- Leads silicone sealant, at up to 120 bar, from a valve into a holder with two nozzles that is turned by hand to change nozzle.
- Datum: the holder's pivot on its sealing face; x sideways, z up, y backwards into this part.
- Holder: held by an M6 screw at the pivot. Its inlet is at x = -3.2, z = -10.5 mm, sealed by an 8 × 1.5 mm O-ring. Two 4 mm dowels at (5.3, 17.2) and (12.3, -13.2) mm fix its position, within 0.02 mm.
- Valve: stands upright with a G1/4 spigot, 9 mm long, at x = -3.2, y = 22, seated at z = 30 mm.
- Carrier plate behind, at y = 54 mm: M5 screws at (13.3, 20) and (-14.7, -15), 4 mm dowels at (-14.7, 20) and (13.3, -15) mm.
- Room: a cylinder begins at x = 31 mm; stay above z = -35 mm.
- 60 a year.

The sealant turns once, from the upright valve to the holder's inlet, so two drillings in a solid block do the work. I mill it from 304, which the silicone doesn't attack, as 44 × 54 × 55 mm.

A 7 mm hole runs down from the G1/4 thread, 22 mm behind the sealing face and in line with the inlet. A 5.5 mm hole from the sealing face meets it, so no plug is needed. The pivot's M6 hole ends 3 mm before the vertical drilling.

The O-ring lies in a recess 11 mm wide and 1.2 mm deep, which squeezes its 1.5 mm cord by a fifth. At 120 bar the sealant pushes on it with 12 × 95 = 1140 N, which the M6 pivot screw holds.

Dowels are pressed 6 mm deep in both faces. In front they fix the nozzle's direction; behind they fix the block to the carrier. On the rear face the screws lie on one diagonal and the dowels on the other, so both pairs span the block.

CAD program (build123d, mm):

```python
"""Nozzle body. Leads the sealant from the valve to the port behind the working nozzle.
The axes run as in the brief, but its datum, the pivot on the sealing face, lies at (30.7, 8, -190) here."""

import math
from build123d import *

X, Y, Z = Vector(1, 0, 0), Vector(0, 1, 0), Vector(0, 0, 1)
CUT = Mode.SUBTRACT
G18, G14, G38, G12 = 9.73, 13.16, 16.66, 20.96  # ISO 228 pipe threads
PITCH = {3: 0.5, 4: 0.7, 5: 0.8, 6: 1, 8: 1.25, 10: 1.5, 12: 1.75, 16: 2, G18: 0.907, G14: 1.337, G38: 1.337, G12: 1.814}
TAP_DRILL = {3: 2.5, 4: 3.3, 5: 4.2, 6: 5, 8: 6.8, 10: 8.5, 12: 10.2, 16: 14, G18: 8.8, G14: 11.8}
TIGHT = 0.02
PIN_D = 4
PIN_DEPTH = 6
DRILL_POINT = 0.3  # a 118 degree point is this many diameters long
HEAD_PLATE_Y = 62
NOZZLE_LEAN = 17
NOZZLE_L = 80
TURRET_AF = 50
TURRET_T = 16
TURRET_Z = -190
NOZZLE_REACH = TURRET_AF / 2 + NOZZLE_L
TURRET_X = NOZZLE_REACH * math.sin(math.radians(NOZZLE_LEAN))  # which brings the working nozzle's tip onto x = 0
PORT_R, FEED_Y, MANIFOLD_X, MANIFOLD_Z = 11, 30, (9, 53), (-215, -160)
MANIFOLD_SCREWS, MANIFOLD_PINS = [(44, -170), (16, -205)], [(16, -170), (44, -205)]
INDEX_R, INDEX_PINS = 18, (180, 300)  # two dowels locate the turret in either position


def facing(at, way, x_dir=None):
    """A place whose z points along way."""
    way = Vector(way)
    return Location(Plane(origin=at, x_dir=x_dir or (Y if abs(way.X) > 0.9 else X - way * way.X), z_dir=way))


def on_y(y, spots):
    return [(x, y, z) for x, z in spots]


def block(x, y, z, mode=Mode.ADD):
    with Locations((min(x), min(y), min(z))):
        Box(abs(x[1] - x[0]), abs(y[1] - y[0]), abs(z[1] - z[0]), align=(Align.MIN,) * 3, mode=mode)


def rounds(d, spots, way, length, mode=Mode.ADD):
    with Locations(*[facing(at, way) for at in spots]):
        Cylinder(d / 2, length, align=(Align.CENTER, Align.CENTER, Align.MIN), mode=mode)


def turned(profile, spots=((0, 0, 0),), way=Z, mode=Mode.ADD):
    """A profile of (diameter, z) revolved about way, at each spot."""
    with BuildPart(mode=Mode.PRIVATE) as body:
        with BuildSketch(Plane.XZ):
            Polygon(*[(d / 2, z) for d, z in profile], align=None)
        revolve(axis=Axis.Z)
    with Locations(*[facing(at, way) for at in spots]):
        add(body.part, mode=mode)


def drill(d, spots, way, depth, blind=False):
    if blind:
        turned([(0, 0), (d, 0), (d, depth), (0, depth + DRILL_POINT * d)], spots, way, CUT)
    else:
        rounds(d, spots, way, depth, CUT)


def tap(size, spots, way, depth):
    """A blind tapped hole: the drill runs three pitches deeper than the thread."""
    core, end = TAP_DRILL[size], depth + 3 * PITCH[size]
    turned([(0, 0), (size, 0), (size, depth), (core, depth), (core, end), (0, end + DRILL_POINT * core)], spots, way, CUT)


def round_turret(angle, r):
    """x and z of a point of the nozzle turret, so many degrees on from the working nozzle."""
    a = math.radians(NOZZLE_LEAN + angle)
    return TURRET_X - r * math.sin(a), TURRET_Z - r * math.cos(a)


FEED_X = round_turret(0, PORT_R)[0]

face, port = TURRET_T / 2, round_turret(0, PORT_R)
with BuildPart() as body:
    block(MANIFOLD_X, (face, HEAD_PLATE_Y), MANIFOLD_Z)
    tap(G14, [(FEED_X, FEED_Y, MANIFOLD_Z[1])], -Z, 11)
    drill(7, [(FEED_X, FEED_Y, MANIFOLD_Z[1])], -Z, MANIFOLD_Z[1] - port[1] + 4, True)
    drill(5.5, on_y(face, [port]), Y, FEED_Y - face)
    drill(11, on_y(face, [port]), Y, 1.2)  # O-ring 8 x 1.5
    tap(6, [(TURRET_X, face, TURRET_Z)], Y, 11)
    drill(PIN_D - TIGHT, on_y(face, [round_turret(a, INDEX_R) for a in INDEX_PINS]), Y, PIN_DEPTH, True)
    drill(PIN_D - TIGHT, on_y(HEAD_PLATE_Y, MANIFOLD_PINS), -Y, PIN_DEPTH, True)
    tap(5, on_y(HEAD_PLATE_Y, MANIFOLD_SCREWS), -Y, 10)

result = body.part
```
